A corrugated conduit, 34 mm across, runs along a robot's arm and flexes at its joints. At four places it lies in a slit rubber block that has to be held down on a flat seat. We need the holder: 240 a year.

From the middle of the seat, x along the conduit: the block is 38 wide and 38.5 high when free. It must be squeezed by about half a millimetre, so that its ribs grip the conduit. At each end it has a collar 4 mm thick that stands 2 mm out at the sides; between the collars are 70 mm. The seat has M6 threads at x ±22, y ±32.

The conduit tugs at the block on every cycle, mostly lengthwise, with little force. Fitters open the holder to change cables, so no sharp edges please. Dust and splashes.

The block needs pressing on three sides against a flat seat, and a bent strap does that in one piece. I make it from 2 mm DC01, laser-cut and bent to a hat section.

Inside it is 38 wide and 38 high. The block is 38.5 high, so screwing the feet down gives the half millimetre of squeeze with no adjustment. The strap is 70 long and just fills the space between the collars, which stops the block creeping out as the conduit tugs.

The feet reach to 42 mm from the middle. The screws at 32 then have flat metal under their heads, clear of the 2 mm bend radius, and nearly 7 mm of sheet outside the holes. The 6.6 mm holes allow for small errors in the bends.

Four M6 screws are ample for this load; they follow the seat. The piece is small enough to tumble, which takes off the edges a fitter's hand would meet. Then it is painted, as bare DC01 would rust in the splashes.

CAD program (FreeCAD, mm):

```python
"""Conduit saddle."""

import math
import FreeCAD as App
import Part
from FreeCAD import Vector

CLEARANCE = {3: 3.4, 4: 4.5, 5: 5.5, 6: 6.6, 8: 9, 10: 11, 12: 13.5, 16: 17.5, 20: 22}
SADDLE_LENGTH = 70
SADDLE_SHEET = 2
SADDLE_SCREWS = [(x, y) for x in (-22, 22) for y in (-32, 32)]
LINER = 38


def outline(spots, x):
    """A flat face across the X axis at x, round its spots: (y, z, r) is a square corner of radius r."""
    bends = []
    for before, spot, after in zip(spots[-1:] + spots[:-1], spots, spots[1:] + spots[:1]):
        corner, r = Vector(x, spot[0], spot[1]), spot[2]
        back = (Vector(x, before[0], before[1]) - corner).normalize()
        ahead = (Vector(x, after[0], after[1]) - corner).normalize()
        middle = corner + (back + ahead) * (r * (1 - math.sqrt(0.5)))
        bends.append((corner + back * r, middle, corner + ahead * r, r))
    edges = []
    for (start, middle, end, r), following in zip(bends, bends[1:] + bends[:1]):
        if r:
            edges.append(Part.Arc(start, middle, end).toShape())
        edges.append(Part.LineSegment(end, following[0]).toShape())
    return Part.Face(Part.Wire(edges))


# The two faces of the bent sheet as (y, z, r); the bends' inside radius is SADDLE_SHEET
SADDLE_OUTER = [
    (-42, SADDLE_SHEET, 0),
    (-LINER / 2 - SADDLE_SHEET, SADDLE_SHEET, SADDLE_SHEET),
    (-LINER / 2 - SADDLE_SHEET, LINER + SADDLE_SHEET, 2 * SADDLE_SHEET),
]
SADDLE_OUTER += [(-y, z, r) for y, z, r in SADDLE_OUTER[::-1]]
SADDLE_INNER = [
    (-42, 0, 0),
    (-LINER / 2, 0, 2 * SADDLE_SHEET),
    (-LINER / 2, LINER, SADDLE_SHEET),
]
SADDLE_INNER += [(-y, z, r) for y, z, r in SADDLE_INNER[::-1]]

section = outline(SADDLE_INNER + SADDLE_OUTER[::-1], -SADDLE_LENGTH / 2)
saddle = section.extrude(Vector(SADDLE_LENGTH, 0, 0))
for x, y in SADDLE_SCREWS:
    saddle = saddle.cut(Part.makeCylinder(CLEARANCE[6] / 2, SADDLE_SHEET, Vector(x, y, 0)))

result = saddle
Part.show(result)
```
